Each leg of a small robot ends in a foot that a servo pushes down by 90 mm. This part joins rod, guide rail and motor frame; forty are needed a year, for dry rooms. Datum: the rod's axis, x outward, z from the foot's top. The rod's end is 9 mm across, reaches z −16 and has a 4.1 mm cross hole at z −12. It pushes with 27 N, or 160 N at stall, and must take no side load. The rail, 7 wide, 4.8 high and 153 long, stands with its base at x 19.3 and its top at z 135; its M2 holes are 15 apart, the outermost 9 from its ends. Two ball carriages in the housing run on it, 17 wide and reaching 8 from its base; with the foot fully up, the lower one comes down to z 0. The leg housing, 0.6 above the foot, ends at x 19. The frame below meets the foot at z −20, from x −56 to 24 and 50 wide, with M5 bolts at x 13.5 and −26.5, y ±16, and has two conical pegs on top, 8 across and 1.5 high, at x 9 and −26.5, y 0. The wheel loads the foot with 32 N at x 69.

The wheel's moment, 32 N × 69 mm = 2.2 N m, leaves the foot block through the steel rail and not through the printed bar. The rail's end sits 18 mm deep in the foot block, with 0.15 mm a side for epoxy. A bar 15 mm wide and 4.7 mm thick backs it up to the top, with three M2 inserts.

The rod end floats in its socket by 1.2 mm along x and 0.8 mm sideways, and its M4 cross screw sits in slots, so the rod only pushes and pulls.

The block is 20 mm thick, hollowed from below by six pockets under a 2.4 mm skin. The M5 heads are sunk by 5.6 mm, because the housing comes down to 0.6 mm above. Two conical seats locate the frame. The middle pocket next to the rod ends at x −9.5, which leaves 1.6 mm of wall behind the gable of the rod's socket. If it ended at x −7.5, level with the pockets on either side, it would cut 0.4 mm into the gable and open a slit 0.8 mm wide. The rod doesn't bear there, but the wall would run out to feather edges.

It is printed in PLA lying on its outer face, so that the layers run along the bar. The pockets have gabled ends that close without support in this position.

The part in CadQuery (millimetres):

```python
"""Slide. The foot block with its slide bar."""

from math import cos, radians, sin, sqrt, tan
import cadquery as cq

BODY_AF = 200
CORNER_CUT = 40
FOOT_REACH = 70  # from the body's cut corner to the foot's outer face
ROD_R = 159  # from the centre to each servo rod
CORNER_R = round((BODY_AF - CORNER_CUT) / sqrt(2))
PRINT_GAP = 0.3  # a side, where a print slides
PILOT_GAP = 0.15  # a side, on pilots in prints
CLEAR = {2: 2.4, 2.5: 2.9, 3: 3.4, 4: 4.5, 5: 5.5}  # ISO 273 medium
NUT = {3: (5.5, 2.4), 4: (7, 3.2), 5: (8, 4.7)}  # ISO 4032: across flats, height
INSERT_WALL = 0.5
PEG_D, PEG_H = 8, 1.5  # conical locating pegs
HOUSING_OUT = 19
HOUSING_CLEAR = 0.6  # over the foot block, so that the servo's own end comes first
ROD_END_D = 9
ROD_END_Z = -16
ROD_PIN_Z = -12
ROD_FLOAT = (1.2, 0.8)  # outward and sideways: more than the guide yields, so the rod only pushes and pulls
FOOT_OUT = CORNER_R + FOOT_REACH - ROD_R
FOOT_L, FOOT_W = 80, 50
FOOT_IN = FOOT_OUT - FOOT_L
BLOCK_H = 20
BAR_W, BAR_H = 15, 135
BAR_X = HOUSING_OUT + PRINT_GAP  # its inner face
RAIL_W, RAIL_H, RAIL_L, RAIL_PITCH, RAIL_HOLES = 7, 4.8, 153, 15, 10
RAIL_SCREWS, RAIL_INSERT_L = (4, 7, 9), 3  # the holes that are used
RAIL_BED = 0.15  # a side, for the epoxy round its end in the foot block
CARRIAGE_W = 17
CARRIAGE_H = 8
RAIL_Z = BAR_H - RAIL_L
FOOT_BOLT_X, FOOT_BOLT_SPAN = -6.5, (40, 32)
FOOT_BOLT_SEAT_D, FOOT_BOLT_SEAT = 9.5, 5.6
PIN_SEAT_D, PIN_SEAT, PIN_NUT_SEAT = 7.8, 4.2, 7
FOOT_PEGS_X = (9, -26.5)
BLOCK_POCKETS = [(x, s * y, length, width) for x, y, length, width in ((-43.5, 15.5, 20, 14), (-14, 15.5, 13, 14), (-43.5, 0, 20, 13), (-15, 0, 11, 13))
                 for s in ((1, -1) if y else (1,))]  # x, y, length, width; the last stops short of the rod socket's gable
BLOCK_SKIN = 2.4
QUADRANTS = ((1, 1), (-1, 1), (-1, -1), (1, -1))


def polar(r, angle):
    return r * cos(radians(angle)), r * sin(radians(angle))


def slab(x0, x1, y0, y1, z0, z1):
    """A block between two corners."""
    return cq.Workplane(origin=(x0, y0, z0)).box(x1 - x0, y1 - y0, z1 - z0, centered=False)


def grid(x, y, span):
    return [(x + sx * span[0] / 2, y + sy * span[1] / 2) for sx, sy in QUADRANTS]


FOOT_BOLTS = grid(FOOT_BOLT_X, 0, FOOT_BOLT_SPAN)
RAIL_HOLES_Z = [RAIL_Z + RAIL_L / 2 + (k - (RAIL_HOLES - 1) / 2) * RAIL_PITCH for k in range(RAIL_HOLES)]
RAIL_INSERTS = [(0, RAIL_HOLES_Z[k]) for k in RAIL_SCREWS]

side = FOOT_W / 2
slide = slab(BAR_X, FOOT_OUT, -BAR_W / 2, BAR_W / 2, 0, BAR_H).union(slab(FOOT_IN, FOOT_OUT, -side, side, -BLOCK_H, 0))

# The rail: a socket for its end, room for the lower carriage's wiper, and inserts along the bar
slide = slide.cut(slab(BAR_X - RAIL_H - RAIL_BED, BAR_X, -RAIL_W / 2 - RAIL_BED, RAIL_W / 2 + RAIL_BED, RAIL_Z, 0))
slide = slide.cut(
    cq.Workplane("XZ", origin=(BAR_X, 0, 0))
    .polyline([(0, 0), (-CARRIAGE_H - 2 * HOUSING_CLEAR, 0), (-CARRIAGE_H, -HOUSING_CLEAR), (0, -HOUSING_CLEAR)])
    .close()
    .extrude(CARRIAGE_W / 2 + PRINT_GAP, both=True)
)
slide = slide.cut(
    cq.Workplane("YZ", origin=(BAR_X, 0, 0))
    .pushPoints(RAIL_INSERTS)
    .circle(2 / 2 + INSERT_WALL)
    .extrude(RAIL_INSERT_L + INSERT_WALL)
)

# The rod end floats in its socket, and its cross screw in slots
socket, slip = ROD_END_D / 2 + ROD_FLOAT[1], ROD_FLOAT[0]
shift = slip - ROD_FLOAT[1]
gable_x, gable_y = polar(socket, 135)
slide = slide.cut(
    cq.Workplane()
    .moveTo(shift, socket)
    .lineTo(-shift, socket)
    .tangentArcPoint((gable_x - shift, gable_y), relative=False)
    .lineTo(-socket * sqrt(2) - shift, 0)  # a gable over the lying hole
    .lineTo(gable_x - shift, -gable_y)
    .threePointArc((polar(socket, 247.5)[0] - shift, polar(socket, 247.5)[1]), (-shift, -socket))
    .lineTo(shift, -socket)
    .threePointArc((shift + socket, 0), (shift, socket))
    .close()
    .extrude(ROD_END_Z - PRINT_GAP)
)
for d, depth in ((CLEAR[4], FOOT_W), (PIN_SEAT_D, PIN_SEAT)):
    slide = slide.cut(cq.Workplane("XZ", origin=(0, -side, ROD_PIN_Z)).slot2D(2 * slip + d, d).extrude(-depth))
flat = NUT[4][0] / 2 + PILOT_GAP
run = slip + flat * tan(radians(30))
slide = slide.cut(
    cq.Workplane("XZ", origin=(0, side, ROD_PIN_Z))
    .polyline([(run + flat, 0), (run, flat), (-run, flat), (-run - flat, 0), (-run, -flat), (run, -flat)])
    .close()
    .extrude(PIN_NUT_SEAT)
)
for x, y, length, width in BLOCK_POCKETS:
    slide = slide.cut(
        cq.Workplane(origin=(x - length / 2, y, -BLOCK_SKIN))
        .polyline([(0, 0), (width / 2, -width / 2), (length, -width / 2), (length, width / 2), (width / 2, width / 2)])
        .close()
        .extrude(-BLOCK_H)
    )

# Bolts and peg seats for the motor frame
slide = (
    slide.copyWorkplane(cq.Workplane())
    .pushPoints(FOOT_BOLTS)
    .cboreHole(CLEAR[5], FOOT_BOLT_SEAT_D, FOOT_BOLT_SEAT, BLOCK_H)
)
peg_seat = cq.Solid.makeCone(PEG_D / 2 + PILOT_GAP, PEG_D / 2 - PEG_H, PEG_H + PILOT_GAP)
for x in FOOT_PEGS_X:
    slide = slide.cut(cq.Workplane(obj=peg_seat).translate((x, 0, -BLOCK_H)))

result = slide
```
